- Turning shoulder of a six-axis welding robot, ±165° about J1.
- Datum: J1 axis at the floor; x backward, y towards the lower arm, z up.
- J1 reducer, from below: seat z 140, spigot Ø182, twelve M8 on Ø202.
- Fixed drum beneath: Ø314, top z 166. In it a Ø30 buffer at x −130, z 136 to 154, ends J1's travel.
- J1 motor: face z 238, centre (77, 65), spigot Ø110, four M8 on Ø145. It drives a Ø162 gear at z 181 to 199, in grease.
- Fixed cable tube Ø60 on J1; seal 60 × 80 × 8.
- On the roof, z 238: the cable junction's stand on two M5 at (−12, −106) and (24, −106), a harness clip on one M5 at (−22, 126).
- J2 axis: x −155, z 450. Same motor on y −7; reducer seat y 46, spigot Ø160, sixteen M6 on Ø172.
- Lower arm sweeps from y 75, its dogs from y 62, meeting Ø20 pins 125 from J2. The pins wear sleeves, Ø30 at the rear and Ø36 forward. J2 turns from 75° back to 135° forward of upright.
- Peak torques: J1 1,220 N m, J2 1,500 N m.
- 400 a year.

Two drives at right angles, a closed gear room and a leg between them make one hollow body. Sand casting forms it in one piece, and 400 a year don't call for a metal mould. I choose ductile iron for its stiffness, since this piece stands below the moving arm.

The gear room's roof is 8 mm thick where it is milled, with bosses for the motor's screws; the motor's seat is bored right through it. A boss round the tube holds the seal.

The leg has deep rims round a web that goes down to 11 mm. Motor and reducer of J2 sit in opposite faces of one ring, bored on one axis, so the motor's shaft runs true in the reducer.

A dog 28 mm wide hangs at the back of the skirt. It meets the buffer when 130 × sin a = 14 + 15, so a is 13° and travel ends at 167°, just past the range. Two bosses take the J2 stop pins, pressed in 32 mm deep. From a blind hole, a pin that a crash has bent couldn't be driven out. So a Ø10 hole goes on from each to the side away from the lower arm, and a drift reaches the pin through it. A lug with a Ø26 hole stands on top, another lug at the rear.

CAD program (CadQuery, mm):

```python
"""Turret."""

import math
import cadquery as cq


class Seat:
    """A round bore sunk from a face, with its lead-in."""

    def __init__(self, way, at, d, depth, centre=(0, 0), lead=True):
        self.way, self.at, self.d, self.depth, self.centre, self.lead = way, at, d, depth, centre, lead


class Flat:
    """A machined face, and the height cleared above it."""

    def __init__(self, way, at, outline, height):
        self.way, self.at, self.outline, self.height = way, at, outline, height


class Pilot:
    """A spigot that stands on the shoulder "at", cleared out to "outer"."""

    def __init__(self, way, at, d, height, outer):
        self.way, self.at, self.d, self.height, self.outer = way, at, d, height, outer


class Pins:
    """The reamed holes that they are pressed into."""

    def __init__(self, way, at, points, d, depth):
        self.way, self.at, self.points, self.d, self.depth = way, at, points, d, depth


class Screws:
    """Heads bear at "at"; the thread begins "grip" lower."""

    def __init__(self, way, at, points, m, length, grip, fine=None):
        self.way, self.at, self.points = way, at, points
        self.m, self.length, self.grip, self.fine = m, length, grip, fine


PITCH = {3: 0.5, 4: 0.7, 5: 0.8, 6: 1, 8: 1.25, 10: 1.5}
LEAD_IN = 0.5
MILLED_PLAY = 0.02  # the middle of H7, on seats that are too wide for the boring head and get a finish pass
PILOT_PLAY = 0.08  # on those that centre only a spur pair, whose backlash takes it
NOTCH, NOTCH_DEPTH = 5, 3  # each axis has a notch in both its links, and is at zero when a 5 mm key lies in the two
ACROSS = {"Y": "XZ", "Z": "XY"}
ALONG = {"Y": "XY", "Z": "XZ"}


def polar(radius, angle, centre=(0, 0)):
    return centre[0] + radius * math.cos(math.radians(angle)), centre[1] + radius * math.sin(math.radians(angle))


def bolt_circle(d, count, start=0, centre=(0, 0)):
    return [polar(d / 2, start + 360 * k / count, centre) for k in range(count)]


def corners(u0, u1, v0, v1):
    return [(u0, v0), (u1, v0), (u1, v1), (u0, v1)]


def oblong(u0, u1, v0, v1, r):
    return [(u, v, r) for u, v in corners(u0 + r, u1 - r, v0 + r, v1 - r)]


def inset(outline, by):
    return [(u, v, r - by) for u, v, r in outline]


def sense(way):
    return -1 if way[0] == "-" else 1


def point(axis, at, uv=(0, 0)):
    u, v = uv[:2]
    return {"Y": (u, at, v), "Z": (u, v, at)}[axis[-1]]


def across(axis, at):
    return cq.Workplane(ACROSS[axis[-1]], origin=point(axis, at))


def rise(axis, length):
    """The extrusion that goes so far up the axis; the XZ plane looks down its own."""
    return -length if axis[-1] == "Y" else length


def below(feature, depth):
    """The coordinate that lies so deep under a feature's face."""
    return feature.at - sense(feature.way) * depth


def arcs(outline):
    """For each circle of an outline: where the line arrives, the middle of its arc, and where the line leaves."""
    normals = []
    for (u0, v0, r0), (u1, v1, r1) in zip(outline, outline[1:] + outline[:1]):
        normals.append(math.degrees(math.atan2(v1 - v0, u1 - u0) - math.acos((r0 - r1) / math.hypot(u1 - u0, v1 - v0))))
    out = []
    for k, (u, v, r) in enumerate(outline):
        first, last = normals[k - 1], normals[k]
        sweep = (last - first) % 360 if r > 0 else -((first - last) % 360)
        out.append([polar(r, a, (u, v)) for a in (first, first + sweep / 2, last)])
    return out


def contour(outline, axis, at):
    """The wire of an outline, drawn across the axis."""
    if len(outline) == 1:
        u, v, r = outline[0]
        return across(axis, at).moveTo(u, v).circle(r)
    bends = arcs(outline)
    path = across(axis, at).moveTo(*bends[0][0])
    for this, following in zip(bends, bends[1:] + bends[:1]):
        path = path.threePointArc(this[1], this[2]).lineTo(*following[0])
    return path.close()


def prism(outline, axis, low, high):
    return contour(outline, axis, low).extrude(rise(axis, high - low))


def slab(outline, axis, low, high, mid, edges=(0, 0), draft=1.5):
    """A cast form: the outline at the parting "mid", drafted toward "low" and "high", where its edges are rounded."""
    slope = math.tan(math.radians(draft))
    sections = [contour(inset(outline, abs(at - mid) * slope), axis, at).val() for at in sorted({low, mid, high})]
    form = cq.Workplane(obj=cq.Solid.makeLoft(sections, True))
    for end, edge in zip((low, high), edges):
        if edge:
            form = form.edges().filter(lambda e: abs(e.Center().toTuple()["XYZ".index(axis)] - end) < 1e-3).fillet(edge)
    return form


def spun(profile, way="+Z", centre=(0, 0)):
    """A round body from (radius, place along the axis); a third number rounds that corner."""
    points = [p[:2] for p in profile]
    section = cq.Sketch().polygon([*points, points[0]])
    for p in profile:
        if len(p) > 2:
            section = section.reset().vertices(cq.selectors.NearestToPointSelector((p[0], p[1], 0))).fillet(p[2])
    plane = cq.Workplane(ALONG[way[-1]], origin=point(way, 0, centre))
    return plane.placeSketch(section.reset()).revolve(360, (0, 0, 0), (0, 1, 0))


def cut(body, *tools):
    for tool in tools:
        body = body.cut(tool)
    return body


def holes(body, way, at, points, d, depth):
    return body.cut(across(way, at).pushPoints(points).circle(d / 2).extrude(rise(way, -sense(way) * depth)))


def sink(body, *seats):
    for seat in seats:
        r, floor = seat.d / 2, below(seat, seat.depth)
        mouth = [(r + LEAD_IN, seat.at), (r, below(seat, LEAD_IN))] if seat.lead else [(r, seat.at)]
        body = body.cut(spun([(0, seat.at), *mouth, (r, floor), (0, floor)], seat.way, seat.centre))
    return body


def face_off(body, *flats):
    return cut(body, *[prism(flat.outline, flat.way, flat.at, below(flat, -flat.height)) for flat in flats])


def pitch_of(screws):
    return screws.fine or PITCH[screws.m]


def core_of(screws):
    return round(screws.m - pitch_of(screws) + 0.01, 1)


def tap_depths(screws):
    """Depth of the thread and of its core hole."""
    thread = math.ceil(screws.length - screws.grip + 2 * pitch_of(screws))
    return thread, thread + math.ceil(2 * pitch_of(screws))


def tap_for(body, *sets):
    for screws in sets:
        thread, core = tap_depths(screws)
        body = holes(body, screws.way, below(screws, screws.grip), screws.points, screws.m, thread)
        body = holes(body, screws.way, below(screws, screws.grip), screws.points, core_of(screws), core)
    return body


def drill_on(body, ports, depth):
    """The core holes of grease ports go on into the room."""
    return holes(body, ports.way, ports.at, ports.points, core_of(ports), depth)


def drill_before(pins):
    """The stock drill that the reamer follows."""
    return round(pins.d - 0.2, 1) if pins.d < 13 else round(pins.d) - 0.5


def ream_for(body, pins):
    body = holes(body, pins.way, pins.at, pins.points, pins.d, pins.depth)
    return holes(body, pins.way, pins.at, pins.points, drill_before(pins), pins.depth + 1)


def tube(way, low, high, d, bore=0, centre=(0, 0)):
    return spun([(bore / 2, low), (d / 2, low), (d / 2, high), (bore / 2, high)], way, centre)


class Servo:
    def __init__(self, *sizes):
        (self.frame, self.flange, self.stator, self.brake, self.length, self.cap, self.spigot,
         self.spigot_h, self.pcd, self.m, self.shaft, self.shaft_l, self.key, self.rotor) = sizes


class Cycloidal:
    def __init__(self, *sizes):
        (self.body, self.flange, self.flange_t, self.pcd, self.n, self.m, self.low, self.high,
         self.carrier, self.out, self.out_pcd, self.out_n, self.bore, self.ratio) = sizes


class Bearing:
    def __init__(self, bore, outer, width):
        self.bore, self.outer, self.width = bore, outer, width


SHOULDER_X, SHOULDER_Z = -155, 450
SHOULDER = (SHOULDER_X, SHOULDER_Z)
STOCK, PRINT = 3, 30  # left on cast faces for machining; length of core prints
PLATE = 3.04
CORD = 2
CORD_ROOM = 1.6
MOTOR_RING = 112
LARGE = Servo(130, 12, 104, 146, 178, 96, 110, 5, 145, 8, 22, 55, 6, 64)  # 1.8 kW, J1 to J3
J1_GEARBOX = Cycloidal(182, 222, 18, 202, 12, 8, 22, 38, 150, 46, 116, 9, 66, 32.54)  # size 50C
J2_GEARBOX = Cycloidal(160, 183, 14, 172, 16, 6, 32, 26, 130, 34, 100, 12, 37, 121)  # size 60N
J1_SEAL = Bearing(60, 80, 8)
J1_MODULE = 2
J1_PINION_TEETH = 22
J1_GEAR_TEETH = 79
STOP_PIN, STOP_PRESS, STOP_DEPTH = 20, 0.03, 32  # a stop is a tough pin in a polyurethane sleeve; a crash bends it, and it is renewed
DRIFT_HOLE = 10  # goes on from a stop pin's hole, so that a drift can drive the pin out from behind
CLIP_FOOT = 3


def flange_points(unit, centre=(0, 0)):
    return bolt_circle(unit.pcd, unit.n, 180 / unit.n, centre)


def motor_points(servo, centre=(0, 0), turn=0):
    return bolt_circle(servo.pcd, 4, 45 + turn, centre)


def stop_pins(way, at, points):
    return Pins(way, at, points, STOP_PIN - STOP_PRESS, STOP_DEPTH)


def ports(way, at, points):
    return Screws(way, at, points, 8, 8, 0, 1)  # DIN 908 and DIN 906, M8x1


def zero_notch(way, face, radii, angle, centre=(0, 0), depth=NOTCH_DEPTH):
    return Flat(way, face - sense(way) * depth, [(*polar(r, angle, centre), NOTCH / 2) for r in radii], depth)


def motor_seats(way, at, centre, depth):
    """For a large motor: the room of its O-ring, and under it the seat of its spigot."""
    room = Seat(way, at, MOTOR_RING + 2 * CORD + 0.2, CORD_ROOM, centre, False)
    return room, Seat(way, below(room, CORD_ROOM), LARGE.spigot + MILLED_PLAY, depth - CORD_ROOM, centre)


J1_ZERO = ((153, 159), 120)
J2_ZERO = ((100, 108), 180)
DRUM_R = 157
DRUM_WALL = 7
DECK_TOP = 94
TUBE_D = J1_SEAL.bore
DISC_R, DISC_LOW, DISC_TOP, TURRET_TOP, ROOF_LOW = 154, 168, 199, 238, 230
J1_SEAT, SKIRT_R = DECK_TOP + J1_GEARBOX.out, J1_GEARBOX.flange / 2
J1_BEARING = 40  # the direction in which the J1 motor stands off the axis
J1_MOTOR = polar(J1_MODULE * (J1_PINION_TEETH + J1_GEAR_TEETH) / 2, J1_BEARING)
J1_SEAL_LOW = 222
RING_R, RING_NEAR, RING_FAR, RING_RECESS_R = 105, -30, 68, 89
J2_MOTOR_FACE, GEARBOX_SEAT = -7, 46
LEG_NEAR, LEG_FAR = -25, 60
EYE, EYE_R, EYE_HOLE, EYE_NEAR = (-60, 537), 25, 26, 38
GEAR_CASE = [(0, 0, 151), (145, 0, 27), (*J1_MOTOR, 92), (0, 0, 151), (-126, 55, 14), (-126, -55, 14)]
LEG = [(-208, 236, 12), (-130, 198, 10), (-54, 198, 10), (-54, 430, 10), (-243, 430, 10), (-238, 264, -20)]
LEG_SCOOP = [(-122, 264, 14), (-74, 264, 14), (-76, 390, 14), (-172, 390, 14)]
LEG_POCKET = [(-200, 244, 9), (-160, 222, 9), (-140, 240, -10), (-72, 262, 12), (-72, 390, 12), (-176, 390, 12), (-180, 286, -9), (-201, 268, 9)]
LEG_WINDOW = [(-280, 294, 7), (-188, 294, 7), (-202, 344, 7), (-228, 375, 7), (-280, 375, 7)]
REAR_LUG, REAR_LUG_HALF = [(146, 182, 10), (252, 180, 8), (252, 240, 8), (146, 227, 10)], 22
LUG_POCKET = [(180, 188, 6), (244, 187, 6), (244, 232, 6), (180, 224, 6)]
J1_DOG, J1_DOG_HALF = oblong(104, 141, 143, 172, 5), 14  # meets the buffer two degrees past each end of the range
STOP_RADIUS, STOP_BOSS, J2_STOP_ANGLES = 125, 20, (20.7, 265)
J2_STOPS = stop_pins("+Y", LEG_FAR, [polar(STOP_RADIUS, a, SHOULDER) for a in J2_STOP_ANGLES])  # just past each end of the range; the rear pin holds the lower arm short of the J1 motor
EYE_LUG = [(*EYE, EYE_R), (-135, 526, 22), (-64, 468, 12), (*J2_STOPS.points[0], STOP_BOSS + 2)]
STOP_RIB = [(*J2_STOPS.points[1], STOP_BOSS), (*polar(RING_R - 5, J2_STOP_ANGLES[1], SHOULDER), 22)]  # ties the forward stop to the ring
TURRET_SOLE = Flat("-Z", J1_SEAT, [(0, 0, SKIRT_R + 6)], 8)
TURRET_RIM = Pilot("-Z", DISC_LOW, 2 * (DRUM_R - DRUM_WALL - 6), 0, 2 * DISC_R + 8)
J1_CASE_SEAT = Seat("-Z", J1_SEAT, J1_GEARBOX.body + PILOT_PLAY, J1_GEARBOX.low + 4)
J1_SEAL_SEAT = Seat("-Z", J1_SEAL_LOW - 2, J1_SEAL.outer, J1_SEAL.width + 2)
J1_TUBE_HOLE = Seat("-Z", J1_SEAL_LOW + J1_SEAL.width, TUBE_D + 4, 16, lead=False)
J1_MOTOR_PAD = Flat("+Z", TURRET_TOP, [(*p, 15) for p in motor_points(LARGE, J1_MOTOR, J1_BEARING)], 8)
J1_RING_ROOM, J1_SPIGOT_SEAT = motor_seats("+Z", TURRET_TOP, J1_MOTOR, TURRET_TOP - ROOF_LOW + 1)  # bored through the gear room's roof
J1_CASE_SCREWS = Screws("-Z", J1_SEAT - J1_GEARBOX.flange_t, flange_points(J1_GEARBOX), J1_GEARBOX.m, 30, J1_GEARBOX.flange_t)
J1_MOTOR_SCREWS = Screws("+Z", TURRET_TOP + LARGE.flange, motor_points(LARGE, J1_MOTOR, J1_BEARING), LARGE.m, 25, LARGE.flange)
J1_FILL = ports("+Z", TURRET_TOP, [(96, -66)])
J1_FILL_SEAT = Seat("+Z", J1_FILL.at + 6, 16, 6, J1_FILL.points[0], False)
RING_FACE = Flat("+Y", RING_FAR, [(*SHOULDER, RING_R + 2)], 5)
J2_FLANGE_ROOM = Seat("+Y", RING_FAR, J2_GEARBOX.flange + 4, RING_FAR - GEARBOX_SEAT, SHOULDER)
J2_CASE_SEAT = Seat("+Y", GEARBOX_SEAT, J2_GEARBOX.body + MILLED_PLAY, J2_GEARBOX.low + 1.5, SHOULDER)
J2_WALL = below(J2_CASE_SEAT, J2_CASE_SEAT.depth) - J2_MOTOR_FACE  # the motor's screws end blind in it
J2_MOTOR_PAD = Seat("-Y", RING_NEAR, 2 * RING_RECESS_R - 4, J2_MOTOR_FACE - RING_NEAR, SHOULDER, False)
J2_RING_ROOM, J2_SPIGOT_SEAT = motor_seats("-Y", J2_MOTOR_FACE, SHOULDER, J2_WALL)
EYE_FACE = Flat("-Y", EYE_NEAR, [(-155, 570, 14), (*SHOULDER, -RING_R - 0.5), (-64, 522, 10), (-14, 522, 10), (-30, 570, 14)], EYE_NEAR + 8)
EYE_BORE = Seat("+Y", LEG_FAR, EYE_HOLE, LEG_FAR - EYE_NEAR, EYE)
J2_CASE_SCREWS = Screws("+Y", GEARBOX_SEAT + J2_GEARBOX.flange_t, flange_points(J2_GEARBOX, SHOULDER), J2_GEARBOX.m, 25, J2_GEARBOX.flange_t)
J2_MOTOR_SCREWS = Screws("-Y", J2_MOTOR_FACE - LARGE.flange, motor_points(LARGE, SHOULDER), LARGE.m, 22, LARGE.flange)
J2_PORTS = ports("-Y", J2_MOTOR_FACE, bolt_circle(146, 2, 90, SHOULDER))  # inlet and vent; the old grease leaves beyond the reducer, at a plug in the lower arm
TURRET_NOTCHES = [zero_notch("-Z", DISC_LOW, *J1_ZERO), zero_notch("+Y", RING_FAR, *J2_ZERO, SHOULDER)]
HOOD_Y = (-122, -28)
STAND_X = (-28, 40)
STAND_FOOT = -80
STAND_PAD = Flat("+Z", TURRET_TOP, oblong(STAND_X[0] - 4, STAND_X[1] + 4, HOOD_Y[0] - 2, STAND_FOOT + 24, 10), 8)
STAND_SCREWS = Screws("+Z", TURRET_TOP + PLATE + 5, [(-12, -106), (24, -106)], 5, 16, PLATE + 5)
TURRET_CLIP = Screws("+Z", TURRET_TOP + CLIP_FOOT, [(-22, 126)], 5, 10, CLIP_FOOT)
CLIP_PAD = Flat("+Z", TURRET_TOP, oblong(-56, -10, 114, 138, 10), 8)


def turret_casting():
    gear_case = slab(GEAR_CASE, "Z", DISC_TOP - 6, TURRET_TOP + 10, DISC_TOP - 6, draft=8)
    gear_case = gear_case.intersect(slab(oblong(-200, 200, DISC_TOP - 5, TURRET_TOP + STOCK + 2, 10), "Y", -170, 170, 0, draft=1))

    disc = spun([(0, J1_SEAT - 10), (SKIRT_R, J1_SEAT - 10), (SKIRT_R + 2, DISC_LOW - STOCK - 2, 5), (DISC_R, DISC_LOW - STOCK), (DISC_R, DISC_TOP, 5), (0, DISC_TOP + 8)])
    disc = disc.intersect(slab(oblong(-200, 200, J1_SEAT - STOCK - 2, 260, 10), "Y", -170, 170, 0, draft=1))

    outer = slab(LEG, "Y", LEG_NEAR, LEG_FAR, 0, (6, 6))
    outer = cut(outer, slab(LEG_SCOOP, "Y", -5, LEG_NEAR - 1, LEG_NEAR - 1, (5, 0), 18), slab(LEG_POCKET, "Y", LEG_FAR + 1, 6, LEG_FAR + 1, (0, 4), 2))
    outer = (
        outer.union(slab([(*SHOULDER, RING_R)], "Y", RING_NEAR, RING_FAR + STOCK, 0, (5, 0), 1))
        .union(slab(EYE_LUG, "Y", -6, LEG_FAR, 0, (0, 3)))
        .union(slab(STOP_RIB, "Y", 0, LEG_FAR, 0))
        .union(disc)
        .union(gear_case)
        .union(slab(REAR_LUG, "Y", -REAR_LUG_HALF, REAR_LUG_HALF, 0, (5, 5)))
        .union(slab(J1_DOG, "Y", -J1_DOG_HALF, J1_DOG_HALF, 0, (3, 3)))
        .cut(slab(LUG_POCKET, "Y", REAR_LUG_HALF + 1, 1, REAR_LUG_HALF + 1, (0, 4), 2))
    )
    bore, room, spigot_r = J2_CASE_SEAT.d / 2 - STOCK, J2_FLANGE_ROOM.d / 2 - STOCK, LARGE.spigot / 2 - STOCK
    floor = below(J2_CASE_SEAT, J2_CASE_SEAT.depth) + STOCK
    outer = outer.cut(spun([(0, RING_NEAR - 1), (RING_RECESS_R + 2, RING_NEAR - 1), (RING_RECESS_R, J2_MOTOR_FACE - STOCK, 3), (spigot_r, J2_MOTOR_FACE - STOCK), (spigot_r - 0.5, 0), (spigot_r, floor),
                            (bore - 1, floor, 4), (bore, GEARBOX_SEAT + STOCK), (room - 1, GEARBOX_SEAT + STOCK, 4), (room, RING_FAR + 5), (0, RING_FAR + 5)], "Y", SHOULDER))

    neck, step = J1_GEARBOX.body / 2 - STOCK, below(J1_CASE_SEAT, J1_CASE_SEAT.depth) - 2
    core = slab(inset(GEAR_CASE, 8), "Z", DISC_TOP + 3, ROOF_LOW, DISC_TOP + 3, (0, 2), 8)
    core = core.union(spun([(0, J1_SEAT - PRINT), (neck - 1, J1_SEAT - PRINT), (neck, step), (SKIRT_R - 8, step, 3), (SKIRT_R - 7, DISC_LOW - 6), (SKIRT_R - 2, DISC_LOW), (SKIRT_R - 1, DISC_LOW + 5),
                            (DISC_R - 14, DISC_LOW + 8, 5), (DISC_R - 14, DISC_TOP - 6), (DISC_R - 26, DISC_TOP + 8), (0, DISC_TOP + 8)]))
    core = core.cut(spun([(0, J1_SEAL_SEAT.at), (47, J1_SEAL_SEAT.at, 2), (52, ROOF_LOW + 1), (0, ROOF_LOW + 1)]))  # leaves the boss for the seal
    core = cut(core, *[spun([(0, ROOF_LOW - 14), (9, ROOF_LOW - 14, 3), (13, ROOF_LOW + 1), (0, ROOF_LOW + 1)], "Z", at) for at in J1_MOTOR_SCREWS.points + STAND_SCREWS.points + TURRET_CLIP.points])  # and those for screws
    core = core.union(spun([(0, DISC_TOP), (29, DISC_TOP), (28, TURRET_TOP + PRINT), (0, TURRET_TOP + PRINT)]))
    return outer, core, slab(LEG_WINDOW, "Y", -4, 46, 0, (0, 5), 1)


outer, *cores = turret_casting()
turret = cut(outer, *cores)
turret = face_off(turret, TURRET_SOLE, J1_MOTOR_PAD, STAND_PAD, CLIP_PAD, RING_FACE, EYE_FACE, *TURRET_NOTCHES)
turret = turret.cut(tube("Z", DISC_LOW - 8, DISC_LOW, TURRET_RIM.outer, TURRET_RIM.d))  # clears the drum's rim
turret = sink(turret, J1_CASE_SEAT, J1_SEAL_SEAT, J1_TUBE_HOLE, J1_RING_ROOM, J1_SPIGOT_SEAT, J1_FILL_SEAT)
turret = sink(turret, J2_FLANGE_ROOM, J2_CASE_SEAT, J2_MOTOR_PAD, J2_RING_ROOM, J2_SPIGOT_SEAT, EYE_BORE)
turret = tap_for(turret, J1_CASE_SCREWS, J1_MOTOR_SCREWS, J1_FILL, STAND_SCREWS, TURRET_CLIP, J2_CASE_SCREWS, J2_MOTOR_SCREWS, J2_PORTS)
turret = drill_on(turret, J2_PORTS, J2_WALL)
turret = ream_for(turret, J2_STOPS)
turret = holes(turret, J2_STOPS.way, J2_STOPS.at, J2_STOPS.points, DRIFT_HOLE, LEG_FAR - LEG_NEAR + 1)

result = turret
```
